This is the underside of a drone's left wing. Measure x forward from the straight trailing edge and y from the fuselage centreline.

- Chord: 475 mm at y = 60, 167 mm at y = 449, straight between. The underside is at most 3.3% of the chord deep at the root and 4.1% at the tip.
- It meets a round fuselage of 60 mm radius, whose axis is 38 mm above the trailing edge. The wing is set 1.5° nose-up.
- ABS ribs stand at y = 60, 126, 192, 238, 325 and 384, and a plywood one at 443. A fin closes the tip at 449.
- The upper skin is bonded to this one along the leading edge and, inboard of the elevon, along the trailing edge.
- An elevon runs from y = 196.5 outward. It hinges at x = 60, with a nose of 6 mm radius that the skin should shroud.
- A flush servo cover, 65 × 67 mm, is centred at (141, 280).

Air load reaches 470 Pa. It lands on grass and stands in the sun. 200 a year.

A large, shallow, curved shell at 200 a year suits vacuum forming: one mould, and a routed trim. I use 1 mm ABS, which thins to about 0.9 mm as it is drawn. It matches most of the ribs, so the two grow together in the sun.

The widest bay between ribs is about 85 mm. At 470 Pa a strip held at both ribs bends to about 2 MPa, so the skin needs no stiffeners of its own.

The root is trimmed to the fuselage's curve with a gap of about 0.35 mm at the skin's inner face. The cut is square to the chord plane and the fuselage curves away below, so the gap opens to about 1 mm at the outer face. The tip stops 0.2 mm short of the fin. From y = 194 outward the skin ends at x = 64. The elevon's nose reaches x = 66, so the skin covers its front by 2 mm and leaves only a thin gap. The servo opening is 66 × 68 mm with 5 mm corners, 0.5 mm larger than the cover on every side. The trimmed corner at the elevon has a 2 mm radius, so that no crack starts there.

The model, in CadQuery:

```python
"""Left lower skin."""

import math
import cadquery as cq

GLUE = 0.1  # bond line
BODY_R = 60
WING_X, WING_DROP, INCIDENCE = 259, 38, 1.5
ROOT_Y, ROOT_CHORD, TIP_Y, TIP_CHORD = 60, 475, 449, 167
SECTION = [  # per cent of the chord: place, root lower, tip lower
    (0, 0, 0), (1, -1.2, -1.3), (3, -1.8, -2.1), (7, -2.3, -2.9),
    (14, -2.8, -3.5), (25, -3.1, -4.0), (40, -3.3, -4.1), (55, -3.3, -3.9),
    (70, -2.5, -3.1), (85, -1.5, -1.8), (100, -0.21, -0.6)]
SKIN = 0.9
CORE = 1.1
ROOT_GAP, TRIM_R = 0.3, 2
CUTOUT_Y, SHROUD_X = 194, 64
BAY_CENTRE = (141, 280)
BAY = (66, 68)
BAY_CORNER = 5
ON_BODY = cq.Location((WING_X, 0, -WING_DROP), (0, 1, 0), -INCIDENCE)


def on_body(x, z):
    """Station and height of a point of the wing's section."""
    point = (ON_BODY * cq.Location((x, 0, z))).toTuple()[0]
    return point[0], point[2]


def crossing(edge, x):
    """Where along a section line (0 to 1), running aft, its X has that value."""
    low, high = 0.0, 1.0
    for _ in range(24):
        middle = (low + high) / 2
        if edge.positionAt(middle).x < x:
            high = middle
        else:
            low = middle
    return low


KNOTS = [math.sqrt(row[0] + 0.01) for row in SECTION]


def chord(y):
    return ROOT_CHORD + (TIP_CHORD - ROOT_CHORD) * (y - ROOT_Y) / (TIP_Y - ROOT_Y)


def end_sections(depth):
    """Points of the root and tip sections, depth under the lower surface."""
    root = [cq.Vector(ROOT_CHORD * (1 - row[0] / 100), ROOT_Y, ROOT_CHORD * row[1] / 100) for row in SECTION]
    tip = [cq.Vector(TIP_CHORD * (1 - row[0] / 100), TIP_Y, TIP_CHORD * row[2] / 100) for row in SECTION]
    sections = []
    for points in (root, tip):
        curve, moved = cq.Edge.makeSpline(points, parameters=KNOTS), []
        for knot, point, a, b in zip(KNOTS, points, root, tip):
            inward = cq.Vector(0, 1, 0).cross(curve.tangentAt(knot, mode="parameter"))
            moved.append(point + inward * (depth * math.hypot(1, inward.dot(b - a) / (TIP_Y - ROOT_Y))))
        moved[0] = cq.Vector(moved[0].x, moved[0].y, -GLUE)
        moved[-1] = cq.Vector(0, moved[-1].y, moved[-1].z)
        sections.append(moved)
    return sections


def surface(y, depth=0):
    """The section's lower line at y, from the leading to the trailing edge."""
    share = (y - ROOT_Y) / (TIP_Y - ROOT_Y)
    return cq.Edge.makeSpline([a + (b - a) * share for a, b in zip(*end_sections(depth))], parameters=KNOTS)


def height(x, y, depth=CORE):
    line = surface(y, depth)
    return line.positionAt(crossing(line, x)).z


def layer(outer, inner, y0, y1):
    """The solid between two depths under the surface."""
    sections = []
    for y in (y0, y1):
        a, b = surface(y, outer), surface(y, inner)
        sections.append(cq.Wire.assembleEdges([
            a,
            cq.Edge.makeLine(a.endPoint(), b.endPoint()),
            b,
            cq.Edge.makeLine(b.startPoint(), a.startPoint()),
        ]))
    return cq.Solid.makeLoft(sections, True)


def root_line():
    """In plan, where the skin meets the fuselage, from the trailing edge forward."""
    points = []
    for place in (100, 90, 80, 70, 60, 50, 40, 32, 25, 19, 14, 10, 7, 4.5, 2.5, 1, 0.2):
        y = ROOT_Y
        for _ in range(4):
            x = chord(y) * (1 - place / 100)
            y = max(math.sqrt(BODY_R ** 2 - on_body(x, height(x, y, depth))[1] ** 2) for depth in (0, CORE)) + ROOT_GAP
        points.append((x, y))
    return points


SKIN_END = TIP_Y - 2 * GLUE


def root_waste():
    line = root_line()
    return (
        cq.Workplane("XY")
        .spline(line[:-1])
        .lineTo(*line[-1])
        .lineTo(ROOT_CHORD + 30, line[-1][1])
        .lineTo(ROOT_CHORD + 30, 0)
        .lineTo(-5, 0)
        .lineTo(-5, line[0][1])
        .close()
        .extrude(BODY_R, both=True)
    )


def rounded_cutter(centre, width, length, radius):
    return (
        cq.Workplane("XY")
        .center(*centre)
        .rect(width, length)
        .extrude(BODY_R, both=True)
        .edges("|Z")
        .fillet(radius)
    )


def make_left_lower_skin():
    return (
        cq.Workplane(obj=layer(0, SKIN, ROOT_Y / 2, SKIN_END))
        .cut(root_waste())
        .cut(rounded_cutter((0, CUTOUT_Y + TIP_Y / 2), 2 * SHROUD_X, TIP_Y, TRIM_R))
        .cut(rounded_cutter(BAY_CENTRE, *BAY, BAY_CORNER))
    )


result = make_left_lower_skin()
```
